- A cross member inside a travel belt. It joins the chassis plate to the outer side plate and backs the bed on which the belt's lower run slides.
- Datum: the chassis plate's outer face, and the bed's upper face.
- Chassis plate: clear hole for M6, 15 above the bed. Outer plate: 206 away, with a countersunk M6 hole at the same height.
- Bed: 10 thick, with M5 screws coming up through it at 37 and 167 from the chassis plate.
- The belt's upper run passes 50 above the bed.
- Worst load: 600 N upward from the bed, 102 from the chassis plate. The outer plate gives no support of its own.
- Wet sand and cement reach it.
- 600 a year, four to a machine.

Because the outer plate only hangs on, I treat this as a cantilever: 600 N x 102 mm = 61 N m at the chassis plate. Flat bar of 20 x 30 stood on edge has a section modulus of 3,000 mm³, so it sees 20 MPa. Aluminium 6061 is ample for strength.

Bare, it would not stand the wet cement, which is alkaline and eats aluminium. So the bar gets an epoxy powder coat, about 0.08 thick, once it is drilled and tapped. The end faces and threads are masked, which keeps the clamped joint metal on metal. The plates cover the ends, and thread-locker on the screws seals the threads.

The height matters more for the joint. One M6 screw sits in the middle of the end face, 15 mm from the edge it pries on, and must clamp with 61 / 0.015 = 4.1 kN. A lower bar would raise that figure. The belt above still clears by 20 mm.

The bar is sawn to 206 and needs no milling. Each end has an M6 thread 17 deep, and the underside two M5 threads 12 deep. Those two lie 1 mm off the bar's middle, so the bars for the machine's other side are simply turned end for end.

The part in CadQuery (millimetres):

```python
"""Track bar, drawn about its own middle with z up: the chassis plate's outer face is at x = -103, the bed's upper face at z = -15."""

import cadquery as cq

ROLLER_L = 200
ROLLER_X = 124
INNER_X, INNER_T = 110, 12
SIDE_X = 328
INNER_OUT = INNER_X + INNER_T
BAR_W = 20
BAR_H = 30
BAR_L = SIDE_X - INNER_OUT
BAR_X = (SIDE_X + INNER_OUT) / 2
TRACK_X = ROLLER_X + ROLLER_L / 2
BOTH = (1, -1)
THREAD_PITCH = {3: 0.5, 4: 0.7, 5: 0.8, 6: 1, 8: 1.25, 10: 1.5}


def blind(size, depth):
    """A blind tapped hole's cutter, from its mouth at the origin up along z."""
    r = size / 2
    pitch = THREAD_PITCH[size]
    core, floor = r - pitch / 2, depth + 3 * pitch
    wall = [(r, 0), (r, depth), (core, depth), (core, floor), (0, floor + 0.6 * core)]
    return cq.Workplane("XZ").polyline([(0, 0), *wall]).close().revolve(360, (0, 0), (0, 1))


BED_SCREW_XS = (-65, 65)

# Drawn without its epoxy powder coat, 0.08 thick on all but the end faces and threads.
part = cq.Workplane("XY").box(BAR_L, BAR_W, BAR_H)

for s in BOTH:
    tie_end = blind(6, 17).rotate((0, 0, 0), (0, 1, 0), -90 * s)
    part = part.cut(tie_end.translate((s * BAR_L / 2, 0, 0)))

for x in BED_SCREW_XS:
    part = part.cut(blind(5, 12).translate((TRACK_X - BAR_X + x, 0, -BAR_H / 2)))

result = part
```
